A steel nose on a robot's elbow swings between two flat pads on the upper arm and ends the travel on both sides. This part softens the blow.

Measured from the nose's centre plane and tip, the nose is 20 mm wide and 12 mm thick, with 3.5 mm corner radii at the tip, and is free for 17 mm of its length. Each pad should be met about 3° past the working range, where its face lies 15 mm from the centre plane. The arm's rim passes 2 mm under the nose. The drive can push with 510 Nm at a radius of 92 mm, or 5.5 kN; a full-speed hit brings about 60 J. Dust and spatter reach it. 300 are needed yearly.

Both pads are met by the same nose, so one U-shaped piece covers both flanks and the tip. The flanks are 5 mm thick: half the nose's 20 mm plus 5 makes the 15 mm at which the pads are to be met. The web round the tip takes no blow and is 3 mm.

The piece is 12 mm thick, flush with the nose, since the rim passes 2 mm below. It is 20 mm long and covers the free 17 mm. The slot matches the nose's width and corners, which gives a broad surface for bonding; screws would put hard heads in the way of the pads.

Polyurethane springs back after ordinary contacts. In a full-speed hit the steel behind it takes what 5 mm can't, and that has to be tested. The shape is flat with one through slot, so it is milled from plate.

The part in FreeCAD (millimetres):

```python
"""J3 buffer. x = 0 is the nose's centre plane and z = 0 its underside; the nose points along -y, and its tip lies at y = -104."""

import FreeCAD as App
import Part
from FreeCAD import Vector


def oblong(u0, u1, v0, v1, r, z0, height):
    """A block with rounded upright edges."""
    box = Part.makeBox(u1 - u0, v1 - v0, height, Vector(u0, v0, z0))
    return box.makeFillet(r, [e for e in box.Edges if e.BoundBox.ZLength > height / 2])


J3_FACE = -85
J3_STOP = (30, (-106, -43), 12)
J3_BUFFER_T = 5

thickness = J3_STOP[2]
buffer = oblong(-J3_STOP[0] / 2, J3_STOP[0] / 2, J3_STOP[1][0] - 1, J3_FACE - 2, 1.5, 0, thickness)

# room for the nose
depth = J3_STOP[2] + 0.5
pocket = oblong(J3_BUFFER_T - J3_STOP[0] / 2, J3_STOP[0] / 2 - J3_BUFFER_T, J3_STOP[1][0] + 2, J3_FACE + 4, 3.5, thickness - depth, depth)

result = buffer.cut(pocket)
Part.show(result)
```
